Between a drone's pan motor and the yoke that carries its camera we need a link, 100 a year.

Datum: the pan axis at the motor's lower, turning face, with z down. That face has four M2.5 threads on a 20 mm circle, 4 mm deep, at 45 degrees to forward, and a hollow nose 9.9 mm across and 3.6 mm long. Camera cables come down through the nose, and a flanged nylon bush for a 10 mm hole, glued into the link's lower end, keeps them off its edge. The yoke's top plate lies at z = 25 mm. It is 2 mm thick, with a 13 mm centre hole, four 2.9 mm holes in line with the motor's, and one more 10 mm ahead of the axis to set its direction.

The link must also limit pan to 170 degrees either way. For this a fixed post, 6 mm thick, stands 24.5 mm ahead of the axis and reaches down to z = 5. Motor torque peaks at 0.15 N m, and a hard landing pulls with 60 N. Some rain gets in.

Everything here is round and must run true to one axis, so I turn it from 6061 bar and drill it in a jig.

The hub is 27 mm across and 25 mm long, which leaves 2 mm of metal outside the screw holes. Its 10 mm bore fits over the motor's 9.9 mm nose and passes the cables. At the other end a spigot, 12.8 mm across and 1.8 mm long, centres the yoke and stays within its 2 mm plate.

Four 2.9 mm holes run right through. M2.5 x 30 screws clamp yoke, hub and motor together and still reach 3 mm into the motor, so the hub needs no threads. A 2.6 mm hole, 4 mm deep, holds a dowel that sets the yoke's direction.

For the stop, a second 2.6 mm hole is drilled in from the back at z = 3.5, 6 mm deep. A 2.5 mm pin bonded there meets the post after 170 degrees either way.

CAD program (build123d, mm):

```python
"""Pan hub. x points forward, and z up from the upper face of the yoke's plate: the motor's face lies at z = 25, and the brief's z is 25 less this one."""

import math
from build123d import *

CLEAR = {2.5: 2.9, 3: 3.4}  # clearance holes
CAN_PCD = 20
HUB_D = 27
HUB_L = 25
HUB_BORE = 10
HUB_SPIGOT = (12.8, 1.8)
HUB_LEAD = 0.3
HUB_DOWEL_AT = (CAN_PCD / 2, 0)
HUB_DOWEL_DEPTH = 4
STOP_PIN_HOLE = 2.6
PAN_PIN_L = 18
PAN_PIN_DEPTH = 6
PAN_PIN_Z = 21.5
UP = (Align.CENTER, Align.CENTER, Align.MIN)
DOWN = (Align.CENTER, Align.CENTER, Align.MAX)


def polar(radius, count=4, start=45):
    return [(radius * math.cos(a), radius * math.sin(a)) for a in (math.radians(start + 360 * k / count) for k in range(count))]


def facing(point, way):
    return Location(Plane(point, z_dir=way))


PAN_PIN = facing((PAN_PIN_DEPTH - HUB_D / 2, 0, PAN_PIN_Z), (-1, 0, 0))

with BuildPart() as hub:
    Cylinder(HUB_D / 2, HUB_L, align=UP)
    Cylinder(HUB_SPIGOT[0] / 2, HUB_SPIGOT[1], align=DOWN)  # pilot in the yoke
    chamfer(hub.edges().sort_by(Axis.Z)[0], HUB_LEAD)
    with Locations((0, 0, HUB_L)):
        CounterSinkHole(HUB_BORE / 2, HUB_BORE / 2 + HUB_LEAD, counter_sink_angle=90)
    with Locations(*polar(CAN_PCD / 2)):
        Hole(CLEAR[2.5] / 2)
    with Locations(HUB_DOWEL_AT):
        Cylinder(STOP_PIN_HOLE / 2, HUB_DOWEL_DEPTH, align=UP, mode=Mode.SUBTRACT)
    with Locations(PAN_PIN):
        Cylinder(STOP_PIN_HOLE / 2, PAN_PIN_L, align=UP, mode=Mode.SUBTRACT)

result = hub.part
```
